Each of a drone's five control surfaces is moved by a servo through a short link. One link should serve all five, so 1,500 a year.

Servo arm and surface horn are both 16 mm long, parallel and in one plane. Their holes are 55 mm apart, 1.6 mm in diameter in the arm and 1.7 mm in the horn. Both plates are 1.5 mm thick. The link must turn freely in both holes with as little play as possible, because play lets the surface flutter.

It is held by bought snap keepers. At each end a keeper's eye slips over the link behind the plate, out to 2.5 mm from the plate's middle. Its jaws grip the link 4 mm to the other side of that middle, 8.5 to 11.5 mm along from the hole.

The strongest servo stalls at 0.35 N m. With arm and horn swung 28° from the middle, that puts 25 N through the link, pushing or pulling. It sits outside in the airstream, in all weather.

Bent wire does the whole job in one piece: the ends are the pivots. A 1.5 mm wire leaves 0.1 mm of play in the arm and 0.2 mm in the horn.

The shank runs 4 mm beside the plates, where the keepers grip, so 25 N also bends it: 25 x 4 = 100 N mm over 0.33 mm³, about 300 MPa. A push also bows the shank about 1 mm further out, which makes it 25 x 5 = 125 N mm, about 380 MPa. Soft wire could take a set at that. Hard stainless spring steel 301 does not, and it needs no coating outdoors. Pushed in line, the 55 mm length would buckle near 150 N. With the 4 mm offset the wire yields before that, but only at twice the load or more. A 1 mm wire would buckle at about 30 N, too close to the load.

Both ends turn square to the same side, with a 3 mm bend radius. The bend begins 1 mm from the plate's middle, so the wire is still straight where it turns in the hole. The legs reach 4 mm past the middle on the other side, which leaves 1.5 mm beyond the keeper's eye.

CAD program (build123d, mm):

```python
"""Pushrod. Both ends are bent square; the origin is where one passes the horn."""

from build123d import *

ROD_L = 55
ROD_D = 1.5
ROD_BEND = 3
ROD_OFF = 4
ROD_LEG = 8

with BuildPart() as rod:
    with BuildLine() as path:
        FilletPolyline((ROD_OFF - ROD_LEG, 0), (ROD_OFF, 0), (ROD_OFF, -ROD_L), (ROD_OFF - ROD_LEG, -ROD_L), radius=ROD_BEND)
    with BuildSketch(Plane.YZ.offset(ROD_OFF - ROD_LEG)):
        Circle(ROD_D / 2)
    sweep(path=path.line)

result = rod.part
```
